An adult's upper arm lies on this cushion for an hour at a time while a machine moves the elbow. Design its outer skin; foam will be moulded to fill what the skin leaves.

It goes over a steel tray of 179 × 141 × 1.5 mm with 15 mm corners, and should hide the tray's edge down to its underside. The arm lies along the tray's long side. An arm strap 85 mm wide and two bands 25 mm wide are sewn to the skin.

The load is 150 N. The arm must stay in the middle without hard edges pressing on it. Sweat, disinfectant and frequent changes of patient are normal, and the cushion comes off for washing. We need 300 a year.

The arm needs a hollow, but a shallow one that fits thin and thick arms alike. I give the top a flat floor 50 mm wide, from which the sides curve up with a 120 mm radius. The floor lies 15 mm above the tray's underside and the rims about 21, enough to centre the arm without squeezing it.

The upper edges are rolled with a 9 mm radius, so nothing hard meets the armpit or the elbow.

Leather would stand sewing and long contact with skin, but it soaks up sweat, and washing and disinfectant leave it stiff and cracked. I therefore take a stretch knit coated with polyurethane, 1 mm thick, of a grade sold for medical upholstery that is wiped with disinfectant. The strap and bands are sewn on first, and their stitches sealed with glue on the inside. The skin is then stretched over the moulded foam, glued down so that it stays in the hollow, and trimmed, which suits 300 a year and needs no costly tool.

Outside it measures 182 × 144 mm. Less the skin, 180 × 142 remains, half a millimetre more than the tray on every side. The sides run straight down to the tray's underside and hide its edge.

Open below, the skin would leave the foam bare to sweat and wash water. It therefore has a bottom of the same 1 mm fabric, which lies on the tray and is glued under the foam before the skin goes on. Its edge is turned up 8 mm all round and glued to the inside of the skin, since a flat sheet would hold only by its 1 mm edge. The foam is moulded 1 mm thinner for it, and 1 mm smaller on every side where the edge lies.

Two screw heads stand 2.2 mm above the tray, 30 mm either side of its middle along the arm, and would push a flat bottom up. The fabric is therefore stretched and glued into two hollows in the foam, which leave 3 mm of room above the tray.

CAD program (build123d, mm):

```python
"""Cushion cover."""

import functools
from build123d import *

CUSHION_L, CUSHION_W, CUSHION_H, CUSHION_MID, CUSHION_CORNER, CUSHION_EDGE = 182, 144, 21, 15, 16, 9
TROUGH_FLAT = 50
TROUGH_R = 120
SKIN_T = 1
TRAY_T = 1.5
TURN_UP = 8  # edge of the bottom, glued to the inside of the skin
SCREW_HEADS = [(-30, 0, TRAY_T), (30, 0, TRAY_T)]  # 7.6 across and 2.2 high
UPWARD = (Align.CENTER, Align.CENTER, Align.MIN)


@functools.cache
def cushion_body(inset=0):
    """A shallow trough with rolled edges."""
    with BuildPart() as body:
        with BuildSketch():
            RectangleRounded(CUSHION_L - 2 * inset, CUSHION_W - 2 * inset, CUSHION_CORNER - inset)
        extrude(amount=2 * CUSHION_H)
        with BuildSketch(Plane.YZ):
            with Locations((0, CUSHION_MID + TROUGH_R)):
                SlotCenterToCenter(TROUGH_FLAT, 2 * (TROUGH_R + inset))
        extrude(amount=CUSHION_L, both=True, mode=Mode.SUBTRACT)
        top = [e for e in body.edges() if e.bounding_box().min.Z > 1 and e.bounding_box().size.X < CUSHION_L - 2 * inset - 1]
        fillet(top, CUSHION_EDGE - inset)
    return body.part


def room(inset, height, keep=Keep.TOP):
    """The inside of the cushion, above or below that height."""
    with BuildPart() as part:
        add(cushion_body(inset))
        split(bisect_by=Plane.XY.offset(height), keep=keep)
    return part.part


with BuildPart() as foam:  # narrower at its foot, where the bottom's edge is turned up
    add(room(SKIN_T, TRAY_T + TURN_UP))
    add(room(2 * SKIN_T, TRAY_T + SKIN_T))
    with Locations(*SCREW_HEADS):
        Cone(9.4, 5.4, 4, align=UPWARD, mode=Mode.SUBTRACT)

with BuildPart() as cover:
    add(cushion_body())
    add(room(SKIN_T, TRAY_T, Keep.BOTTOM), mode=Mode.SUBTRACT)  # the tray lies here
    with Locations(*SCREW_HEADS):  # hollows in the bottom, 1 mm inside those in the foam
        Cone(8, 5, 3, align=UPWARD, mode=Mode.SUBTRACT)
    add(foam.part, mode=Mode.SUBTRACT)

result = cover.part
```
